Between a patient's shin and the metal shell of a walking exoskeleton goes this lining. The shell is a U, 118 mm high: a flat 28 mm wide, two quarter bends of 44 mm inside radius, and straight ends 16 mm long. From the middle of the flat, six rivet heads stand at 8 mm to each side, in three rows at −34, 0 and 34 mm of height; each is 7 mm across and 2.4 mm high. The shin can press in with 1,350 N. Patients may have little feeling in the leg, so nothing hard may reach it, edges included. It is wiped after every patient. 160 a year are needed.

Numb skin won't warn its owner, so the lining has to cover rivets and rims alike. Closed-cell foam 5 mm thick is cut flat and laid into the shell; it takes the bends without a former. A wipeable coated fabric 1 mm thick is then bonded over its whole leg side; bonded on flat, it could crease in the bends.

Six 9 mm holes let the rivet heads sink in. At 2.4 mm high they end 3.6 mm below the surface. Without the holes, each head would raise a hard spot. But holes right through would leave the metal bare to the leg, and padding that crushes by 2.6 mm, or 52%, would let it touch. So they end under the fabric, which is unpierced, and woven so that it hardly sags into them. The foam is bought to keep at least 3 mm of its 5 mm at 0.2 MPa, twice the mean pressure below; the heads then still end 0.6 mm below the foam's surface, with the fabric over that.

The pad is larger than the shell: 126 mm high, so 4 mm stand over at top and bottom, and 6 mm longer at each end. The shell's cut edges then never face the leg. The ends have 16 mm corners, which leave no point to peel up in wiping.

Pressure is not low: 1,350 N over a projected 104 × 126 mm is 0.10 MPa, over twenty times the 4.3 kPa or so that stops the blood in the skin's finest vessels. Skin can bear it as a brief peak, but not for long.

CAD program (FreeCAD, mm):

```python
"""Shin pad, bent as it lies in the shell.

X starts at one edge of the flat, whose middle is at x = 14; Y runs along the height, from its middle; Z points from the shell to the leg.
"""

import math
import FreeCAD as App
import Part
from FreeCAD import Vector

STRAP_W = 50
STRAP_GAP = 18

SHIN_FLAT = 28
SHIN_R = 46
SHIN_H = 2 * STRAP_W + STRAP_GAP
SHIN_RIVETS = [(6, 0), (22, 0)]
SHELL_RIVETS = [(x, y + k * (STRAP_W + STRAP_GAP) / 2) for k in (-1, 0, 1) for x, y in SHIN_RIVETS]
FOAM_T = 5  # closed-cell, keeps 3 mm at 0.2 MPa
FACE_T = 1  # woven coated fabric, bonded on in the shell


def folded(thickness, radius, flat, side, width, corner):
    """A flat with a side folded up at each end; corner rounds the free corners of the sides."""
    outer = radius + thickness
    top = outer + side

    def point(x, z):
        return Vector(x, -width / 2, z)

    def line(a, b):
        return Part.LineSegment(point(*a), point(*b)).toShape()

    def bend(x, r, direction, up):
        """A quarter turn about (x, outer), between the flat and a side."""
        c = r * math.sqrt(0.5)
        points = [point(x, outer - r), point(x + direction * c, outer - c), point(x + direction * r, outer)]
        return Part.Arc(*(points if up else points[::-1])).toShape()

    profile = Part.Wire([
        line((-outer, top), (-outer, outer)),
        bend(0, outer, -1, False),
        line((0, 0), (flat, 0)),
        bend(flat, outer, 1, True),
        line((flat + outer, outer), (flat + outer, top)),
        line((flat + outer, top), (flat + radius, top)),
        line((flat + radius, top), (flat + radius, outer)),
        bend(flat, radius, 1, False),
        line((flat, thickness), (0, thickness)),
        bend(0, radius, -1, True),
        line((-radius, outer), (-radius, top)),
        line((-radius, top), (-outer, top)),
    ])
    piece = Part.Face(profile).extrude(Vector(0, width, 0))
    corners = [e for e in piece.Edges
               if abs(e.CenterOfMass.z - top) < 1e-3 and abs(abs(e.CenterOfMass.y) - width / 2) < 1e-3]
    return piece.makeFillet(corner, corners)


def make_shin_pad():
    """The holes for the rivet heads go through the foam, and end under the face."""
    piece = folded(FOAM_T + FACE_T, SHIN_R - 2 - FOAM_T - FACE_T, SHIN_FLAT, 22, SHIN_H + 8, 16)
    return piece.cut([Part.makeCylinder(9 / 2, FOAM_T, Vector(x, y, 0)) for x, y in SHELL_RIVETS])


result = make_shin_pad()
Part.show(result)
```
